Two of a small drone's four rotors turn anticlockwise seen from above, and each has two hinged blades of this kind, so 200,000 are needed a year. The blade drops over a 3.6 mm boss whose axis is 6 mm from the rotor axis. It rests on a plate whose top is 1.2 mm above a motor bell 18.6 mm in diameter. The plate is 7 mm round about the boss and 4 mm wide from there to the rotor axis; beside it the blade may hang lower than its top, but must clear the bell. A 5 mm screw head sits 2.15 mm above the plate and keeps the blade on. It must swing freely, 90° one way and 123° the other, and be thrown straight by the spin. The next rotor's axis is 156 mm away, so the tip must stay within 70 mm of its own. On a full battery each blade lifts 0.45 N at about 11,700 rpm. It will hit grass, furniture and fingers.

Spin loads the blade far more than lift does. At about 0.7 g, with its centre some 30 mm from the rotor axis, it pulls outward with about 32 N at 11,700 rpm. The eye is 7 mm across and 2.0 mm high round a 3.8 mm hole, so two walls of 1.6 × 2.0 mm carry that at 5 MPa.

PA6 bends in a knock where a stiffer plastic would chip, and moulding gives the twisted shape in one shot.

The tip is 56.3 mm from the hinge, 62.3 mm from the rotor axis. The chord is about 14.5 mm at its widest and 6.5 mm at the tip. The leading edge is the higher one, and the pitch falls from about 14° to 9° as the air speed grows outward. Thickness goes from about 1.25 mm at the widest chord to 1.0 mm. Both edges are 0.6 mm blunt, so that the melt fills them. A small tongue under the root stiffens the step from eye to blade.

CAD program (build123d, mm):

```python
"""CCW blade. The origin is on the hinge axis, 6 mm from the rotor axis, at the top of the plate; x runs out to the tip and z up."""

import math
from collections import namedtuple
from functools import cache
from build123d import *

BLADE_EYE = 7
BLADE_ROOT = 2.0
HUB_BOSS = 3.6
BLADE_TIP, BLADE_LAND = 56.3, 0.6  # the edges are blunt, so that the mould fills
BLADE_ROWS = [(1.8, -2.4, 2.4, 1, 1, 1.6, 0), (5.4, -5, 4, 0.6, 1.1, 1.5, 0.05), (9, -7.5, 5.7, -0.55, 1.3, 1.35, 0.2), (13.5, -8.4, 6.3, -2.5, 1.4, 1.25, 0.4),
              (19, -8, 6, -2.7, 0.7, 1.2, 0.45), (35, -6.2, 5, -2.5, -0.4, 1.1, 0.35), (57.6, -3.9, 3.4, -2.3, -1.2, 1, 0.2)]
BLADE_TONGUE, TONGUE_LOW = [(3.9, -2.4, 0.4), (9.9, -1, 1), (9.9, 1.2, 1), (3.9, 2.6, 0.4)], -0.6  # under the root
BLADE_STEP = 1.8
Disc = namedtuple("Disc", "u v d")
CUT, KEEP = Mode.SUBTRACT, Mode.INTERSECT


def spot(axis, at, u, v):
    """A sketch's point (u, v) on the plane square to an axis."""
    return Vector(*{"x": (at, u, v), "y": (u, at, v), "z": (u, v, at)}[axis])


def sketch(shape, axis, at, inset=0.0):
    """The face of a disc, or of corners (u, v, radius), drawn in by inset all round."""
    if isinstance(shape, Disc):
        return Face(Wire.make_circle(shape.d / 2 - inset, Plane(spot(axis, at, shape.u, shape.v), z_dir=spot(axis, 1, 0, 0))))
    if sum(a[0] * b[1] - b[0] * a[1] for a, b in zip(shape, [*shape[1:], shape[0]])) < 0:
        shape = shape[::-1]
    flat, bends = [Vector(*c[:2]) for c in shape], []
    for k, corner in enumerate(shape):
        a, b = (flat[k] - flat[k - 1]).normalized(), (flat[(k + 1) % len(flat)] - flat[k]).normalized()
        turn = math.atan2(a.cross(b).Z, a.dot(b))
        inward = Vector(-a.Y - b.Y, a.X + b.X).normalized()
        tip = flat[k] + inward * (inset / math.cos(turn / 2))
        r = max(corner[2] - math.copysign(1, turn) * inset, 0.25) if corner[2:] and corner[2] else 0
        run, bulge = r * math.tan(abs(turn) / 2), math.copysign(r / math.cos(turn / 2) - r, turn)
        bends.append([spot(axis, at, p.X, p.Y) for p in (tip - a * run, tip + inward * bulge, tip + b * run)])
    edges = []
    for here, after in zip(bends, [*bends[1:], bends[0]]):
        if (here[0] - here[2]).length > 1e-6:
            edges.append(Edge.make_three_point_arc(*here))
        if (here[2] - after[0]).length > 1e-6:
            edges.append(Edge.make_line(here[2], after[0]))
    return Face(Wire(edges))


def pad(shapes, start, end, draft=0.0, axis="z", inset=0.0, mode=Mode.ADD):
    """Extrudes the shapes along an axis; they narrow from start to end by the draft."""
    way = spot(axis, end - start, 0, 0).normalized()
    faces = [sketch(s, axis, start, inset) for s in shapes]
    return extrude([f if f.normal_at().dot(way) > 0 else -f for f in faces], abs(end - start), taper=draft, mode=mode)


def pocket(shapes, start, end, draft=0.0, axis="z", inset=0.0):
    return pad(shapes, start, end, draft, axis, inset, CUT)


def tiers(shape, levels, axis="z", mode=Mode.ADD):
    """A ruled loft of one shape through levels (place, inset)."""
    return loft([sketch(shape, axis, at, inset) for at, inset in levels], ruled=True, mode=mode)


def blade_section(u, trail, lead, z_trail, z_lead, thick, camber):
    middle, land = (z_trail + z_lead) / 2 + camber, BLADE_LAND / 2
    point = lambda y, z: Vector(u, y, z)
    return Face(Wire([
        Edge.make_line(point(trail, z_trail - land), point(trail, z_trail + land)),
        Edge.make_spline([point(trail, z_trail + land), point((trail + lead) / 2, middle + thick / 2), point(lead, z_lead + land)], parameters=[0, 0.5, 1]),
        Edge.make_line(point(lead, z_lead + land), point(lead, z_lead - land)),
        Edge.make_spline([point(lead, z_lead - land), point((trail + lead) / 2, middle - thick / 2), point(trail, z_trail - land)], parameters=[0, 0.5, 1])]))


def blade_rows():
    """The rows at even steps, eased at each given one."""
    def straight(u):
        a, b = next(((a, b) for a, b in zip(BLADE_ROWS, BLADE_ROWS[1:]) if u <= b[0]), BLADE_ROWS[-2:])
        return [p + (q - p) * (u - a[0]) / (b[0] - a[0]) for p, q in zip(a, b)]

    steps = range(round((BLADE_ROWS[-1][0] - BLADE_ROWS[0][0]) / BLADE_STEP) + 1)
    return [[sum(v) / 3 for v in zip(*(straight(BLADE_ROWS[0][0] + k * BLADE_STEP + d) for d in (-1.2, 0, 1.2)))] for k in steps]


@cache
def make_ccw_blade():
    _, trail, lead, *_ = BLADE_ROWS[-1]
    with BuildPart() as blade:
        loft([blade_section(*row) for row in blade_rows()])
        pad([[(-5, -14), (BLADE_TIP - 9, -14), (BLADE_TIP - 9, trail - 2.2), (BLADE_TIP, trail + 0.4, 2), (BLADE_TIP, lead - 0.4, 2), (BLADE_TIP - 9, lead + 2), (BLADE_TIP - 9, 14), (-5, 14)]], -5, 8, mode=KEEP)
        pad([Disc(0, 0, BLADE_EYE)], 0, BLADE_ROOT)
        tiers(BLADE_TONGUE, [(0.8, 0), (TONGUE_LOW + 0.4, 0.1), (TONGUE_LOW, 0.5)])
        pocket([Disc(0, 0, HUB_BOSS + 0.2)], -1, 4)
    return blade.part


result = make_ccw_blade()
```
